- One of two beams, one above the other, that carry a pair of motors on a drone's rear arm.
- Datum: motor axis; distances inward along the arm, mm.
- Tip: held in a cage with 36 of height, by M5 bolts at 88, 112 and 136.
- Root: slides between body plates 36.2 apart and side walls 44.8 apart; M5 bolts at 445, 535 and 625.
- At both ends the bolts pass vertically in two rows, 26 apart. Separate blocks, made to suit, take their clamping.
- Load: 270 N upward at the motor axis, this beam's half of full thrust.
- Two 6 mm leads and a 3 mm one run inside, stacked 19 high.
- Electronics are strapped to its flat sides.
- Outdoors; 120 a year.

The leads run inside and the sides must be flat, so this is a rectangular tube. It is 36 mm high to fill the cage and slip between the plates with 0.2 mm to spare, and 44 mm wide to pass the walls with 0.4 mm at each side.

I saw it from 6063-T6 extrusion with a 1.5 mm wall and drill it in a jig. The height of such a profile commonly varies by about 0.3 mm either way, which is more than the play between the plates, and the cage has none, so I order it held between 35.8 and 36 mm. The bolts draw up the slack. The worst section is at the first root bolts, where the moment is 270 × 445 = 120,000 N·mm. Across the 5.5 mm holes the section modulus is about 2,040 mm³, so the stress is 59 MPa, about a third of what the alloy bears before it yields. The motor end rises about 2.5 mm.

The tube runs 12 mm past the last bolt at each end, which makes it 561 mm long. A shallow groove along the middle of top and bottom comes with the profile. Anodising protects it outdoors.

The model, in FreeCAD:

```python
"""Rear arm tube."""

import math
import FreeCAD as App
import Part
from FreeCAD import Vector

TUBE_W, TUBE_H, TUBE_WALL, TUBE_R = 44, 36, 1.5, 2.5
SEAM_W, SEAM_DEEP = 1.6, 0.3            # seam along the tubes
BOLT_GAUGE = 26                         # between an arm's two rows of bolts
BOLT_ROWS = {"tip": (112, 24), "front": (505, 70), "side": (870, 90), "rear": (535, 90)}  # middle row from the motor axis, pitch
TUBE_END = 12                           # tube beyond its last bolt
CLEAR = {3: 3.4, 4: 4.5, 5: 5.5, 6: 6.6, 8: 8.5}


def whole(half):
    """A right half of an outline, with its mirror image."""
    return half + [(-p[0], *p[1:]) for p in half[::-1] if p[0]]


def corner(before, at, after, radius):
    """Start, middle and end of the arc that rounds a corner."""
    a, b = (before - at).normalize(), (after - at).normalize()
    half = a.getAngle(b) / 2
    reach = radius / math.tan(half)
    return at + a * reach, at + (a + b).normalize() * (radius / math.sin(half) - radius), at + b * reach


def outline(corners, x):
    """A flat face across the arm at x, through corners (y, z, radius)."""
    points = [Vector(x, c[0], c[1]) for c in corners]
    arcs = [corner(points[k - 1], p, points[(k + 1) % len(points)], c[2]) if c[2] else (p,) for k, (p, c) in enumerate(zip(points, corners))]
    edges = []
    for k, arc in enumerate(arcs):
        if (arc[0] - arcs[k - 1][-1]).Length > 1e-6:
            edges.append(Part.LineSegment(arcs[k - 1][-1], arc[0]).toShape())
        if len(arc) > 1:
            edges.append(Part.Arc(*arc).toShape())
    return Part.Face(Part.Wire(edges))


def bolt_spots(kind):
    """Six bolts at one end of an arm, from the motor axis."""
    middle, pitch = BOLT_ROWS[kind]
    return [(-middle + k * pitch, side * BOLT_GAUGE / 2) for k in (1, 0, -1) for side in (-1, 1)]


def tube_ends(kind):
    return -sum(BOLT_ROWS[kind]) - TUBE_END, -BOLT_ROWS["tip"][0] + BOLT_ROWS["tip"][1] + TUBE_END


def holes(spots, diameter):
    """Cylinders to cut at each of the spots."""
    return [Part.makeCylinder(diameter / 2, 2 * TUBE_H, Vector(x, y, -TUBE_H)) for x, y in spots]


def tube_section():
    """Outside and inside of an arm tube, across and up."""
    w, h, s = TUBE_W / 2, TUBE_H / 2, SEAM_W / 2
    outside = whole([(0, SEAM_DEEP - h, 0), (s, -h, 0), (w, -h, TUBE_R), (w, h, TUBE_R), (s, h, 0), (0, h - SEAM_DEEP, 0)])
    return outside, whole([(w - TUBE_WALL, TUBE_WALL - h, 0.4), (w - TUBE_WALL, h - TUBE_WALL, 0.4)])


kind = "rear"

start, end = tube_ends(kind)
outside, inside = tube_section()
length = Vector(end - start, 0, 0)
tube = outline(outside, start).extrude(length).cut(outline(inside, start).extrude(length))
tube = tube.cut(holes(bolt_spots("tip") + bolt_spots(kind), CLEAR[5]))

result = tube
Part.show(result)
```
